- Wall between gearbox and motor in a robot actuator; it also carries the rotor's bearings.
- z = 0 is the back of a thrust washer, 12 × 26 mm, which bears on this part. Z points to the motor.
- Case: bore 41.02 mm, narrowing to 40.05 mm at a shoulder at z = 1. A ring gear's flange, 40.98 mm outside, ends at z = −6.2. A 2.4 kN clamping force passes from flange to shoulder through this part.
- The ring gear's body, 28 mm across, reaches back to z = −0.05.
- Two bearings 4 × 9 × 4 at z = 0.7 to 4.7 and 5.7 to 9.7, a spring washer between them.
- The shaft has a 5 mm collar ahead of the bearings.
- The motor's coils begin at z = 1.5; from z = 3.5 a rotor with a 14 mm bore turns at 5,250 rpm, its floor at z = 10.2.
- Grease should stay on the gear side.
- 6,000 a year.

Three jobs share one turned piece. A rim, 40.98 mm outside and 39 inside, reaches forward to the ring gear's flange and takes the clamping force. The smallest area is at the case's shoulder: 2,400 N over π/4 × (40.98² − 40.05²) = 59 mm² is 41 MPa. A plate only 1 mm thick closes the gear space and leaves 0.5 mm to the coils.

In the middle a 12 mm boss reaches back inside the rotor, with 1 mm of air round it. Both bearings sit in it, so they take no length of their own. Their seat is one straight bore of 9.02 mm, cut in the same chucking as the outside; this keeps the rotor centred in the motor. A 0.7 mm lip with a 7.6 mm hole stops the front bearing by its outer ring. It leaves 1.3 mm round the shaft's collar, so how well the grease stays on its side is to be tested.

6061-T6 is light and turns cleanly. The part is tumbled and left bare for bonding.

The part in build123d (millimetres):

```python
"""End shield. The back of the thrust washer, z = 0 in the brief, is at z = -5.9 here; Z points to the motor in both."""

from build123d import *

LEAD_IN = 0.3
LOBE_DRIVE = -22.5
DRIVE_CHEEK = 23
FIRST_WIDTH, SECOND_WIDTH, GEAR_GAP = 4, 6, 0.1
PLANET_SHIM, THRUST_WASHER = (3.1, 6, 0.2), (12, 26, 0.3)
CARRIER_T = 2
RING_FLANGE_T = 2.2
OUTPUT_BEARING = (30, 41, 5)
RETAINER_T = 2
FLANGE_T = 4.1
SPACER_T = 1.2
SLIP_D = 40.98
SHIELD_T, SHIELD_RIM_BORE, SHIELD_BOSS_D, SHIELD_LIP, SHIELD_SEAT_D = 1, 39, 12, (7.6, 0.7), 9.02
ROTOR_BEARING = (4, 9, 4)
WAVE_WASHER = (7, 8.8, 0.1, 1)
BEARING_Z = LOBE_DRIVE + RETAINER_T
SPACER_Z = BEARING_Z + OUTPUT_BEARING[2]
RING_FLANGE_Z = SPACER_Z + SPACER_T
FLANGE_FLOOR = -DRIVE_CHEEK + FLANGE_T
SECOND_Z = FLANGE_FLOOR + PLANET_SHIM[2] + GEAR_GAP
CARRIER_Z = SECOND_Z + SECOND_WIDTH + GEAR_GAP
FIRST_Z = CARRIER_Z + CARRIER_T + GEAR_GAP
THRUST_Z = FIRST_Z + FIRST_WIDTH + 2 * GEAR_GAP
SHIELD_Z = THRUST_Z + THRUST_WASHER[2]
FRONT_BEARING_Z = SHIELD_Z + SHIELD_LIP[1]
REAR_BEARING_Z = FRONT_BEARING_Z + ROTOR_BEARING[2] + WAVE_WASHER[3]


def half_section(*corners):
    """The sketch that a round piece is revolved from: (diameter, z) at each corner."""
    with BuildSketch(Plane.XZ) as section:
        with BuildLine():
            Polyline(*[(d / 2, z) for d, z in corners], close=True)
        make_face()
    return section.sketch


SHIELD_RIM_Z, SHIELD_END = RING_FLANGE_Z + RING_FLANGE_T, REAR_BEARING_Z + ROTOR_BEARING[2] - 0.2

back = SHIELD_Z + SHIELD_T
with BuildPart() as shield:
    revolve(half_section((SHIELD_RIM_BORE, SHIELD_RIM_Z), (SLIP_D, SHIELD_RIM_Z), (SLIP_D, back), (SHIELD_BOSS_D, back), (SHIELD_BOSS_D, SHIELD_END), (SHIELD_SEAT_D + 2 * LEAD_IN, SHIELD_END),
                         (SHIELD_SEAT_D, SHIELD_END - LEAD_IN), (SHIELD_SEAT_D, FRONT_BEARING_Z), (SHIELD_LIP[0], FRONT_BEARING_Z), (SHIELD_LIP[0], SHIELD_Z), (SHIELD_RIM_BORE, SHIELD_Z)), Axis.Z)

result = shield.part
```
